We need the moving top of a motion platform, 50 a year. Seat frames up to 700 mm across stand on it, held by six M8 screws on a 600 mm circle, at 0°, 60° and so on. They weigh up to 300 kg, with the centre of gravity 400 mm up and 50 mm off centre, and see 0.3 g both upward and sideways.

Underneath, three weldable steel pads stay on for good. Each is 116 mm radially, 260 mm across and 12 mm thick, with its middle 160 mm from the centre, at 30°, 150° and 270°. Each pad has two holes for 6 mm dowels, 198 mm out and 100 mm either side of its centre line, to place it. The top face must stay flat and unbroken apart from the six screw places. Use is indoors. A hoist handles it, so keep it under 50 kg.

A flat disc of S235 does this: laser cut, then drilled, tapped and reamed. It welds well to the pads and needs no machining of its faces.

I make it 800 mm across, which leaves 50 mm round the largest frame. At 10 mm thick it weighs 39 kg.

The screw holes lie about 54 mm outside the nearest pad. The worst screw carries 3,826 / 6 + 544 / (3 × 0.3) = 1,240 N. On a strip 100 mm wide that bends the plate by 1,240 × 54 / 1,667 = 40 MPa, far below the steel's yield. The M8 threads go right through, so they have the full 10 mm.

The six dowel holes are blind, from below. They are reamed 6 mm deep, and the drill's tip ends 8.2 mm deep, so 1.8 mm of metal keeps the top closed. A small countersink leads each dowel in.

The part in build123d (millimetres):

```python
"""Table."""

import math
from build123d import *

PAIRS = (210, 330, 90)  # bearings in degrees; each pad lies 60° on from one of them
HIGH_REACH = 260
TABLE_D, TABLE_T = 800, 10
PAYLOAD_PCD, PAYLOAD_M = 600, 8
PAD_REACH = HIGH_REACH - 100
PAD_PINS = [(38, -100), (38, 100)]
DOWEL_D = 6
DOWEL_TIGHT = DOWEL_D - 0.01
DOWEL_DRILL = DOWEL_D - 0.2
TABLE_DOWEL_IN = 6
REAMER_ROOM = 0.5
LEAD_IN = 0.5
UP = (Align.CENTER, Align.CENTER, Align.MIN)
CUT = Mode.SUBTRACT


def about(bearing, x, y=0, z=0):
    """A point turned about the upright axis."""
    return Vector(x, y, z).rotate(Axis.Z, bearing)


def flat(point):
    return point.X, point.Y


def circle_of(diameter, angles):
    return [flat(about(angle, diameter / 2)) for angle in angles]


PAYLOAD_HOLES = circle_of(PAYLOAD_PCD, range(0, 360, 60))
TABLE_DOWELS = [flat(about(a + 60, PAD_REACH + x, y)) for a in PAIRS for x, y in PAD_PINS]


def boss(d, z0, z1, mode=Mode.ADD):
    with Locations((0, 0, z0)):
        Cylinder(d / 2, z1 - z0, align=UP, mode=mode)


def holes(d, places, plane=Plane.XY):
    with Locations(plane), Locations(*places):
        Hole(d / 2)


def countersinks(d, places, plane=Plane.XY):
    """Lead-ins at holes in a face, whichever side of the plane the metal lies on."""
    with Locations(plane), Locations(*places), Locations(Rot(), Rot(180, 0, 0)):
        Cone(d / 2 + LEAD_IN, d / 2 - LEAD_IN, 2 * LEAD_IN, align=UP, mode=CUT)


def dowel_seats(places, depth):
    """Blind reamed holes, up from the face z = 0."""
    with Locations(*places):
        Cylinder(DOWEL_TIGHT / 2, depth, align=UP, mode=CUT)
        Cylinder(DOWEL_DRILL / 2, depth + REAMER_ROOM, align=UP, mode=CUT)
        with Locations((0, 0, depth + REAMER_ROOM)):
            Cone(DOWEL_DRILL / 2, 0, DOWEL_DRILL / 2 * math.tan(math.radians(31)), align=UP, mode=CUT)
    countersinks(DOWEL_TIGHT, places)


with BuildPart() as table:
    boss(TABLE_D, 0, TABLE_T)
    holes(PAYLOAD_M, PAYLOAD_HOLES)
    dowel_seats(TABLE_DOWELS, TABLE_DOWEL_IN)

result = table.part
```
